If the motor supply fails, an operator charges a breaker's closing spring by pumping a lever at the front. Datum: the cam shaft's axis.

- The lever sits on a one-way clutch with an outer ring of 47 mm, pressed in.
- The breaker's front plate stands 100 mm forward. It has an upright slot 9 mm wide, from 10 mm above the axis to 82 mm below. The slot's ends must stop the lever: level at the top, 35° down at the bottom.
- A loose tubular handle slips over the lever's end in front of the plate.
- The shut door leaves 184 mm free forward of the axis.
- A return spring of 1.4 mm wire hangs from an axle above. Its lower hook is 42 mm forward of the axis and 45 mm up, and lies in the lever's plane.
- The spring being charged resists with up to 1,700 N on a 25 mm crank.
- It is rarely used; 1,500 a year.

Charging takes at most 1,700 N × 25 mm = 43 N m. A plate 8 mm thick passes the 9 mm slot, and 20 mm of width makes the slot's ends stop it at level and at 35° down. Even if the whole torque acted on the plain arm, 43,000 / 533 gives 81 MPa. S235 is enough, cut by laser and zinc plated.

The arm reaches 170 mm forward, so at level 70 mm stand out of the front plate for the handle, and 14 mm are left to the shut door. At 35° down the plate's face meets the arm's lower edge 129 mm along the arm, which leaves 41 mm. An arm of 145 mm would leave only 16 mm there, 10 of them the round end: the plate would push the handle off under load. The handle's designer is asked for a stop 35 mm inside its mouth. The mouth then stays 135 mm along the arm, where a tube of up to 30 mm outside clears the plate by 2 mm at the bottom.

Round the clutch the plate widens to 66 mm, which leaves a 9.5 mm wall. The seat is bored 0.03 mm under the ring's 47 mm for the press fit, as a laser edge isn't round enough.

A slim ear, 8 mm wide, rises to the return spring. Its 4 mm hole runs through the ear edgewise, as the spring's hook lies in the lever's plane.

CAD program (FreeCAD, mm):

```python
"""Charging lever. The cam shaft's axis is Z; -X points forward and +Y up."""

import FreeCAD as App
import Part
from FreeCAD import Vector
from math import cos, radians, sin, sqrt


def both(half, middle=0):
    return middle - half, middle + half


def polar(radius, angle, centre=(0, 0)):
    return centre[0] + radius * cos(radians(angle)), centre[1] + radius * sin(radians(angle))


X, Z = Vector(1, 0, 0), Vector(0, 0, 1)
SIDES = (-1, 1)
PRESS = 0.03  # the clutch's seat is bored so much under size
MAIN_SHAFT = (180, 1000)
LATCH_LEVER = 72
CAM_SHAFT = (150, 1072)
CLUTCH_D = 47
LATCH_AXLE = (MAIN_SHAFT[0] - LATCH_LEVER, 1185)
LATCH_SPRING = 76
ROUND_AXLE = 7.7
LEVER_HOOK = polar(LATCH_SPRING - ROUND_AXLE, 270, LATCH_AXLE)
HAND_LEVER_T = 8
HAND_LEVER_W = 20


def rod(axis, span, d, centre=Vector(0, 0, 0)):
    return Part.makeCylinder(d / 2, span[1] - span[0], centre + axis * span[0], axis)


def lever(span, *eyes):
    """A plate that runs on tangents from each round end (u, v, diameter) to the next."""
    links = []
    for first, second in zip(eyes, eyes[1:]):
        a, b = Vector(first[0], first[1], span[0]), Vector(second[0], second[1], span[0])
        r_a, r_b = first[2] / 2, second[2] / 2
        length = (b - a).Length
        along, taper = (b - a) * (1 / length), (r_a - r_b) / length
        right, left = [along * taper + Z.cross(along) * (side * sqrt(1 - taper**2)) for side in SIDES]
        outline = Part.Wire([
            Part.LineSegment(a + right * r_a, b + right * r_b).toShape(),
            Part.Arc(b + right * r_b, b + along * r_b, b + left * r_b).toShape(),
            Part.LineSegment(b + left * r_b, a + left * r_a).toShape(),
            Part.Arc(a + left * r_a, a - along * r_a, a + right * r_a).toShape(),
        ])
        links.append(Part.Face(outline).extrude(Z * (span[1] - span[0])))
    return links[0].multiFuse(links[1:]) if len(links) > 1 else links[0]


plate, hook = both(HAND_LEVER_T / 2), (LEVER_HOOK[0] - CAM_SHAFT[0], LEVER_HOOK[1] - CAM_SHAFT[1])
# a handle slips over its end, and pumps it on its one-way clutch; at 35 degrees down 41 still stand out of the front plate
arm = lever(plate, (0, 0, 66), (-80, 0, HAND_LEVER_W), (-160, 0, HAND_LEVER_W))
arm = arm.fuse(lever(plate, (hook[0], 0, 8), (hook[0], hook[1] + 3, 8))).removeSplitter()
arm = arm.cut(rod(Z, both(HAND_LEVER_T), CLUTCH_D - PRESS))
arm = arm.cut(rod(X, both(5, hook[0]), 4, Vector(0, hook[1], 0)))

result = arm
Part.show(result)
```
